- 300 a year are needed, two to a vehicle.
- Job: carries one long edge of a removable electronics tray, about 7 kg in all, inside a steel battery compartment on a vehicle that drives over kerbs.
- Datum: the tray's underside, the compartment wall's inner face, and the middle of the wall's length.
- The tray is 3 thick and 476 long; its edge runs 5 from the wall.
- One M6 × 12 thumb screw holds this edge, 17 from the wall and 225 to the left of the middle, as one faces the wall from inside the compartment.
- A battery pack slides in below. Its top is 11 under the datum and its side 10 from the wall.
- A steel web between the two walls meets the part at mid-length and is joined to it.

The load is small, but the room above the pack is too. A standard 25 × 25 × 5 angle in S235 fits it. It only needs sawing to 500 and one tapped hole, where a bent strip would need cutting and bending for the same shape.

One leg lies flat under the tray and gives it 20 of bearing. It is 5 thick, so 6 remain above the pack. The other leg hangs down along the wall, where its 5 stays clear of the pack's side and gives a long weld.

The M6 thread sits directly in the flat leg, with five turns, enough for a screw tightened by hand. Through the 3 mm tray the screw ends 9 below the datum, 2 above the pack.

CAD program (build123d, mm):

```python
"""Tray ledge, drawn upside down: z = 0 is the tray's underside and +z points down; y counts from the wall's inner face."""

from build123d import *

BAY_Y = 130
LEDGE = 25
LEDGE_T = 5
TRAY_X = 250
TRAY_SCREW_X, TRAY_SCREW_Y = 225, 113  # the thumb screw, from the compartment's middle
CUT = Mode.SUBTRACT


def outline(corners):
    """A polygon; a third number rounds that corner."""
    with BuildSketch() as sketch:
        with BuildLine():
            Polyline([c[:2] for c in corners], close=True)
        make_face()
        for corner in corners:
            if len(corner) == 3:
                fillet(sketch.vertices().sort_by_distance((*corner[:2], 0))[0], corner[2])
    return sketch.sketch


def circles(centres, d):
    with BuildSketch() as sketch:
        with Locations(*centres):
            Circle(d / 2)
    return sketch.sketch


def disc(d, u=0, v=0):
    return circles([(u, v)], d)


def along_z(sketch, z0, z1, mode=Mode.ADD):
    """Extrudes a sketch in (x, y)."""
    extrude(Plane.XY.offset(z0) * sketch, amount=z1 - z0, dir=(0, 0, 1), mode=mode)


def along_x(sketch, x0, x1, mode=Mode.ADD):
    """Extrudes a sketch in (y, z)."""
    extrude(Plane.YZ.offset(x0) * sketch, amount=x1 - x0, dir=(1, 0, 0), mode=mode)


with BuildPart() as ledge:
    along_x(outline([(0, 0), (LEDGE, 0), (LEDGE, LEDGE_T), (LEDGE_T, LEDGE_T), (LEDGE_T, LEDGE), (0, LEDGE)]), -TRAY_X, TRAY_X)
    along_z(disc(6, -TRAY_SCREW_X, BAY_Y - TRAY_SCREW_Y), 0, LEDGE_T, CUT)

result = ledge.part
```
